Please design a threaded insert that serves in two places in a plastic phone holder: 200,000 a year, two per holder.

Place one is the middle of the base's underside, where a camera tripod's 1/4-20 UNC screw enters from below. The ABS boss there is 11.4 mm across.

Place two is the clamp that holds the phone. A 1/4-20 screw with a hand knob enters from behind and reaches 7.6 mm into the insert. The clamp is 10 mm thick.

In both places the insert can be fitted from the side opposite the screw, and the screw then pulls it away from that side. Both screws are tightened by hand, again and again, and the insert must neither turn nor pull through. Keep it under 10 mm long.

The thread is used repeatedly, which plastic would not stand, so the insert is brass C360. It is turned, knurled, drilled and tapped from bar in one chucking.

It is 8 mm long. That gives 8 / 1.27 = 6.3 turns of thread and covers the 7.6 mm that the knob's screw reaches in. The body is 8 mm across, which leaves about 0.8 mm of brass outside the 6.35 mm thread and 1.7 mm of plastic round it in the 11.4 mm boss.

A flange 9 mm across and 0.8 mm thick sits on the side away from the screw. Since both screws pull toward their own side, the flange bears on the plastic and backs up the knurl. The other end has a 0.3 mm chamfer to lead it into its bore when it is set hot.

The part in FreeCAD (millimetres):

```python
"""Insert. Knurled brass nut, 1/4-20 UNC, along z from its plain end."""

import FreeCAD as App
import Part
from FreeCAD import Vector

INSERT_D = 8
INSERT_L = 8
INSERT_FLANGE_D = 9
INSERT_FLANGE_T = 0.8
UNC = 6.35

nut = Part.makeCylinder(INSERT_D / 2, INSERT_L)
bottom = [e for e in nut.Edges if e.BoundBox.ZMax < 0.01]
nut = nut.makeChamfer(0.3, bottom)
flange = Part.makeCylinder(
    INSERT_FLANGE_D / 2, INSERT_FLANGE_T, Vector(0, 0, INSERT_L - INSERT_FLANGE_T)
)
nut = nut.fuse(flange).removeSplitter()
nut = nut.cut(Part.makeCylinder(UNC / 2, INSERT_L)).removeSplitter()

result = nut
Part.show(result)
```
